Inside each of a toy's two handles, which are mirror images, a small drum winds a 0.8 mm cord. This part covers the drum, carries the outer end of its axle and fixes both to the handle's wall. Measured along the axle, the drum has a flange 20.3 mm across from 3.9 to 4.9 mm, and its end is at 8.9 mm. The axle's 4.7 mm journal runs through to 11.7 mm and ends in a hexagon. A tool with a 6.3 mm nose pushes the axle in by 1.4 mm to unlock it. The wall's seat is at 10.1 mm, round a 9 mm hole. In a hard thumb push the journal bears sideways with about 25 N. The cord leaves at one side and crosses this part's wall about 120° round the axle from the handle's front (+x), opposite in the two handles. 100,000 a year.

One moulding should serve both handles, so this cap has two cord notches, placed symmetrically; each handle uses one. It is ABS, a plain cup parted at its rim.

The wall is 1.2 mm thick and stands about 0.4 mm outside the drum's flange. That is half the cord's thickness, so a slack cord can't slip over the edge where the wall stands. At the two notches, 5.2 mm wide and open to the rim, nothing covers the flange's edge, and only the cord's own tension keeps it on the drum. The roof starts at 9.1 mm and gives the drum 0.2 mm of end play.

The journal runs in a 4.9 mm bore, 1.2 mm long, which sees 25 / (4.7 × 1.2) = 4.4 MPa. Beyond it the bore opens to 6.7 mm for the tool. Its floor lies at 10.3 mm, 1.4 mm below the journal's end, which gives the nose room to push the axle in that far.

A peg 2.5 mm long presses into the wall's 9 mm hole. Six small ribs crush as it goes in and take up the moulding scatter.

The part in CadQuery (millimetres):

```python
"""Drum case."""

import math
import cadquery as cq

DRAFT = 1
PLAY, SLIP, CRUSH = 0.2, 0.1, 0.2  # on a diameter: a running fit; twice what a pressed peg is under its hole; what its ribs stand over the hole
KEY_NOSE_D = 6.3
STROKE = 13
RACK_MODULE = 1
PINION_TEETH = 10
PINION_R = RACK_MODULE * PINION_TEETH / 2
CORD_TRAVEL = 24
DRUM_R = PINION_R * CORD_TRAVEL / STROKE
CASE_FACE = 10.1
WINDOW_D = 9
JOURNAL = 4.7
LOCK_Z = (7.8, 8.9)
DRUM_FLOOR = (3.9, 4.9)


def tan(angle):
    return math.tan(math.radians(angle))


def ribs(root, tip, across, angles):
    """Ribs along a peg or tenon, which are crushed as it is pressed into a hole of that size."""
    r = (across + CRUSH) / 2
    sections = []
    for z, sunk in ((root, 0), (tip - 0.9, 0), (tip - 0.3, 0.3)):
        x = r - sunk
        sections.append(
            cq.Wire.makePolygon(
                [cq.Vector(x, 0.1, z), cq.Vector(x - 0.4, 0.5, z), cq.Vector(x - 0.4, -0.5, z), cq.Vector(x, -0.1, z)],
                close=True,
            )
        )
    rib = cq.Workplane(obj=cq.Solid.makeLoft(sections, True))
    return [rib.rotate((0, 0, 0), (0, 0, 1), angle) for angle in angles]


r, roof, back = DRUM_R + 1.2, LOCK_Z[1] + PLAY, DRUM_FLOOR[0]
tip = CASE_FACE + 2.5
peg_r = (WINDOW_D - SLIP / 2) / 2
nose_r = (KEY_NOSE_D + 0.4) / 2
journal_r = (JOURNAL + PLAY) / 2

case = (
    cq.Workplane("XZ")
    .polyline(
        [
            (r + 0.1, back),
            (r + 1.3, back),
            (r + 1.1, CASE_FACE),
            (peg_r, CASE_FACE),
            (peg_r - (tip - CASE_FACE) * tan(DRAFT), tip),
            (nose_r, tip),
            (nose_r - (tip - CASE_FACE - PLAY) * tan(DRAFT), CASE_FACE + PLAY),
            (journal_r, CASE_FACE + PLAY),
            (journal_r, roof),
            (r - 0.1, roof),
        ]
    )
    .close()
    .revolve(360, (0, 0, 0), (0, 1, 0))
)
case = case.edges(cq.selectors.RadiusNthSelector(-4)).fillet(0.3)  # inside, under the roof
case = case.edges(cq.selectors.RadiusNthSelector(-2)).fillet(1.2)  # outside, around the face

for rib in ribs(CASE_FACE, tip, WINDOW_D, range(0, 360, 60)):
    case = case.union(rib)

notch = (
    cq.Workplane("YZ")
    .workplane(offset=r - 1)
    .polyline([(2.6, back - 0.1), (2.4, roof - 0.6), (-2.4, roof - 0.6), (-2.6, back - 0.1)])
    .close()
    .extrude(4)
)
for angle in (118, 242):
    case = case.cut(notch.rotate((0, 0, 0), (0, 0, 1), angle))  # the cord leaves by one of these

result = case
```
